The last gear of a hobby servo is also its output shaft. Stall torque is 1.27 N m, with 64 N of side load from the horn. Greased, dry, 100,000 a year. Sizes in mm; z = 0 is the underside of its lower bearing.

- Lower bearing: outside 10, width 2.5, on a fixed post from below.
- Upper bearing: bore 6, z 9.75 to 12.25, slipped on.
- Driven by a steel pinion: 13 teeth, module 0.5, shift +0.31, 11.4 away, teeth from z 1.75 to 6.15.
- Another wheel, radius 7.46 on the pinion's axis, turns at z 6.15 to 9.15. A third passes below z -0.35.
- Horn: 25 vee teeth, 5.9 across, minor bore 5.4, seated from z 13.95 to 17.65, with an M3 screw 5 deep.
- It carries a 2×5 knurled stop pin, 5.8 off axis, top z 8.2. At mid travel the pin stands opposite the pinion, and the gear turns 100° either way from there.
- A sensor key is pressed in from below: head 4.68×1.5, top z 9.1, with a 1.25 peg 1.4 off axis.

Wheel, shaft and spline are one piece of brass bar, so no joint has to carry 1.27 N m. It is turned, hobbed, broached and tapped.

At 11.4 mm centres, 32 teeth of module 0.5 run with the given pinion without profile shift. The 4 mm face carries 1.27 / 0.008 = 159 N, which is 159 / (4 x 0.5 x 0.365) = 218 MPa at the root before any notch factor. That is high for brass, and stall has to be tested.

The lower bearing sits inside a 13 mm hub under the wheel, which leaves a 1.5 mm wall round it. Above the wheel the hub is 6.9 mm, to pass the neighbouring wheel with 0.5 mm to spare.

A 5.2 mm neck under the spline gives the broach room to run out. With the M3 thread inside, it sees about 52 MPa in shear at stall.

The 4.6 mm key bore stops short of the screw hole. A 1.2 mm hole in its end takes the peg and sets the key's angle to the stop pin.

The model, in CadQuery:

```python
"""Output gear."""

import math
import cadquery as cq

LEAD_IN = 0.3
OUTPUT_WHEEL = (0.5, 32, 0.0)
PRESSURE_ANGLE, ROOT_ROUND, WHEEL_BACKLASH = 20, 0.3, 0.04
TOOTH_CHAMFER = 0.1
GEAR_GAP = 0.35
GEAR_1_Z = -2.1
WHEEL_1_T = 1.0
WHEEL_2_Z = GEAR_1_Z + WHEEL_1_T + GEAR_GAP
OUTPUT_Z, LOWER_HUB_D, LOWER_HUB_H, OUTPUT_T, HUB_D = WHEEL_2_Z, 13.0, 1.8, 4.0, 6.9
BEARING_BORE, BEARING_D, BEARING_W, SHOULDER_Z = 6.0, 10.0, 2.5, 8.8  # both MR106, static rating 218 N against 160 N at stall on a 20 mm horn
RING_T = 0.6
RELIEF = 0.2
BEARING_PRESS = 0.006
SHAFT_SLIP = 0.01
SPLINE_TEETH, SPLINE_D, SPLINE_ROOT_D, SPLINE_LAND = 25, 5.9, 5.35, 0.08  # 25T servo spline with vee teeth, for horns with a 5.4 minor bore
TIP_Z, SPLINE_L, SPLINE_CHAMFER, SPLINE_CHAMFER_L, NECK_D, NECK_L = 16.9, 3.7, 0.4, 0.6, 5.2, 0.6
HORN_THREAD, HORN_PITCH, HORN_DEPTH, HORN_DRILL_DEPTH, HORN_SINK = 3.0, 0.5, 5.5, 6.5, 3.7  # M3 horn screw
STOP_D = 2.0
STOP_SUNK = 2.6
STOP_RADIUS = 5.8
STOP_LEAD_IN = 0.3
WHEEL_TOP = OUTPUT_Z + LOWER_HUB_H + OUTPUT_T
KEY_BORE = 4.6
KEY_TOP = 8.35
PEG_HOLE = 1.2
PEG_DEPTH = 0.8
PEG_X = -1.4


def tan(degrees):
    return math.tan(math.radians(degrees))


def polar(radius, degrees):
    return radius * math.cos(math.radians(degrees)), radius * math.sin(math.radians(degrees))


def tip_d(gear):
    module, teeth, shift = gear
    return module * (teeth + 2 + 2 * shift)


def root_d(gear):
    module, teeth, shift = gear
    return module * (teeth - 2.5 + 2 * shift)


def tooth_gaps(gear, z, thickness):
    """The gaps of an involute gear that has a tooth on +x."""
    module, teeth, shift = gear
    pitch_r, root_r, rim_r, round_r = module * teeth / 2, root_d(gear) / 2, tip_d(gear) / 2 + 0.05 * module, ROOT_ROUND * module
    base_r = pitch_r * math.cos(math.radians(PRESSURE_ANGLE))
    involute = lambda r: math.sqrt(max((r / base_r) ** 2 - 1, 0)) - math.acos(min(base_r / r, 1))
    half_tooth = (module * (math.pi / 2 + 2 * shift * tan(PRESSURE_ANGLE)) - WHEEL_BACKLASH) / (2 * pitch_r) + involute(pitch_r)
    half_gap = lambda r: 180 / teeth - math.degrees(half_tooth - involute(r))
    radii = [root_r + round_r + (rim_r - root_r - round_r) * k / 6 for k in range(7)]
    half_root = half_gap(radii[0]) - math.degrees(round_r / root_r)
    upper = [polar(r, half_gap(r)) for r in radii]
    lower = [polar(r, -half_gap(r)) for r in reversed(radii)]
    gap = (
        cq.Workplane("XY")
        .moveTo(*polar(root_r, -half_root))
        .threePointArc((root_r, 0), polar(root_r, half_root))
        .radiusArc(upper[0], 1.1 * round_r)
        .spline(upper[1:], includeCurrent=True)
        .lineTo(rim_r + module, 0)
        .lineTo(*lower[0])
        .spline(lower[1:], includeCurrent=True)
        .radiusArc(polar(root_r, -half_root), 1.1 * round_r)
        .close()
        .extrude(thickness)
        .val()
    )
    return (
        cq.Workplane("XY", origin=(0, 0, z))
        .polarArray(0, 180 / teeth, 360, teeth)
        .eachpoint(lambda location: gap.moved(location))
    )


def half_section(points):
    """Half the section of a round piece, from (radius, height) corners."""
    return cq.Workplane("XZ").polyline(points).close()


def output_profile():
    """The turned outside of the output gear from its underside to the tip, as (radius, height)."""
    hub, rim, seat, spline, neck, c = LOWER_HUB_D / 2, tip_d(OUTPUT_WHEEL) / 2, (BEARING_BORE - SHAFT_SLIP) / 2, SPLINE_D / 2, NECK_D / 2, 2 * TOOTH_CHAMFER
    face, shoulder, tip = LOWER_HUB_H + OUTPUT_T, SHOULDER_Z - OUTPUT_Z, TIP_Z - OUTPUT_Z
    return [(hub - c, 0), (hub, c), (hub, LOWER_HUB_H), (rim - c, LOWER_HUB_H), (rim, LOWER_HUB_H + c), (rim, face - c), (rim - c, face), (HUB_D / 2, face), (HUB_D / 2, shoulder), (seat, shoulder),
            (seat, tip - SPLINE_L - NECK_L - LEAD_IN), (seat - LEAD_IN, tip - SPLINE_L - NECK_L), (neck, tip - SPLINE_L - NECK_L), (neck, tip - SPLINE_L), (spline - LEAD_IN, tip - SPLINE_L),
            (spline, tip - SPLINE_L + LEAD_IN), (spline, tip - SPLINE_CHAMFER_L), (spline - SPLINE_CHAMFER, tip)]


def spline_outline():
    """The corners of the spline's section: vee teeth with a narrow land at tip and root."""
    pitch, land = 360 / SPLINE_TEETH, math.degrees(SPLINE_LAND / SPLINE_D)
    tooth = ((SPLINE_ROOT_D, land - pitch / 2), (SPLINE_D, -land), (SPLINE_D, land), (SPLINE_ROOT_D, pitch / 2 - land))
    return [polar(d / 2, k * pitch + angle) for k in range(SPLINE_TEETH) for d, angle in tooth]


tip, recess, floor, key_top = TIP_Z - OUTPUT_Z, (BEARING_D - BEARING_PRESS) / 2, BEARING_W + RELIEF, KEY_TOP - OUTPUT_Z
core, point = (HORN_THREAD - HORN_PITCH) / 2, tan(31)
blank = half_section([*output_profile(), (HORN_SINK / 2, tip), (HORN_THREAD / 2, tip - (HORN_SINK - HORN_THREAD) / 2), (HORN_THREAD / 2, tip - HORN_DEPTH),
                      (core, tip - HORN_DEPTH), (core, tip - HORN_DRILL_DEPTH), (0, tip - HORN_DRILL_DEPTH - core * point),
                      (0, key_top), (KEY_BORE / 2, key_top), (KEY_BORE / 2, floor + LEAD_IN), (KEY_BORE / 2 + LEAD_IN, floor),
                      (recess - RING_T, floor), (recess - RING_T, BEARING_W), (recess, BEARING_W), (recess, LEAD_IN), (recess + LEAD_IN, 0)])
pin = STOP_D / 2
drilled = half_section([(0, 0), (pin + STOP_LEAD_IN, 0), (pin, -STOP_LEAD_IN), (pin, -STOP_SUNK), (0, -STOP_SUNK - pin * point)])
stop_hole = drilled.revolve(360, (0, 0, 0), (0, 1, 0))
peg = PEG_HOLE / 2
peg_section = half_section([(0, 0), (peg, 0), (peg, PEG_DEPTH), (0, PEG_DEPTH + peg * point)])
peg_hole = peg_section.revolve(360, (0, 0, 0), (0, 1, 0))
teeth = tooth_gaps(OUTPUT_WHEEL, LOWER_HUB_H, OUTPUT_T)
spline_gaps = (
    cq.Workplane("XY", origin=(0, 0, tip - SPLINE_L))
    .circle(HUB_D / 2)
    .polyline(spline_outline())
    .close()
    .extrude(SPLINE_L)
)
gear = (
    blank.revolve(360, (0, 0, 0), (0, 1, 0))
    .cut(teeth)
    .cut(spline_gaps)
    .cut(stop_hole.translate((-STOP_RADIUS, 0, WHEEL_TOP - OUTPUT_Z)))  # hole for the knurled stop pin
    .cut(peg_hole.translate((PEG_X, 0, key_top)))  # hole for the key's peg
)

result = gear
```
